Four of these hold a washbasin cabinet off the bathroom floor, which makes 8,000 a year. Loaded, and on an uneven floor, one may carry 700 N. When the cabinet is dragged, allow 100 N sideways at the foot.

The cabinet's flat underside is 154 above the floor. An M8 nut is sunk in it at each corner, 46 from both edges, and accepts a stud that reaches 15 mm above that underside. At the bottom goes a bought levelling glide: a foot 26 across and 4 high on an M6 stem 25 long. It must screw fully in, and out again by 10. Keep inside the cabinet's edges. The floor gets mopped, and the legs are on show.

The sideways load decides the top. A 100 N push at the floor, 154 below the joint, gives 15 Nm. The leg tries to rock on the rim of its shoulder, so a wide, flat top helps. At 46 across, the rim is 23 from the bolt, which then pulls with about 670 N. A hanger bolt threaded 35 into the wood spreads that over pi x 8 x 35 = 880 mm2, or 0.8 MPa.

I turn the leg from beech with the grain along its axis, 150 long, and paint it against mop water. It tapers to 32 at the foot, which still covers the glide and leaves almost 12 mm of wood round the lower hole.

The upper pilot is 6 x 40. The lower one is 8.5 across for a screw-in M6 insert 20 long. It goes 28 deep, so the glide's 25 mm stem can go fully home. A 3 mm radius at the foot protects the edge from chipping.

CAD program (FreeCAD, mm):

```python
"""Leg."""

import FreeCAD as App
import Part
from FreeCAD import Vector

LEG_H = 150
LEG_TOP = 46
LEG_FOOT = 32
LEG_ROUND = 3
FOOT_PILOT = 8.5
FOOT_PILOT_L = 28
BOLT_PILOT = 6
BOLT_PILOT_L = 40

leg = Part.makeCone(LEG_FOOT / 2, LEG_TOP / 2, LEG_H, Vector(0, 0, -LEG_H))
foot_face = min(leg.Faces, key=lambda f: f.CenterOfMass.z)
leg = leg.makeFillet(LEG_ROUND, foot_face.Edges)

bolt_pilot = Part.makeCylinder(BOLT_PILOT / 2, BOLT_PILOT_L, Vector(0, 0, -BOLT_PILOT_L))
foot_pilot = Part.makeCylinder(FOOT_PILOT / 2, FOOT_PILOT_L, Vector(0, 0, -LEG_H))
leg = leg.cut(bolt_pilot).cut(foot_pilot)

result = leg
Part.show(result)
```
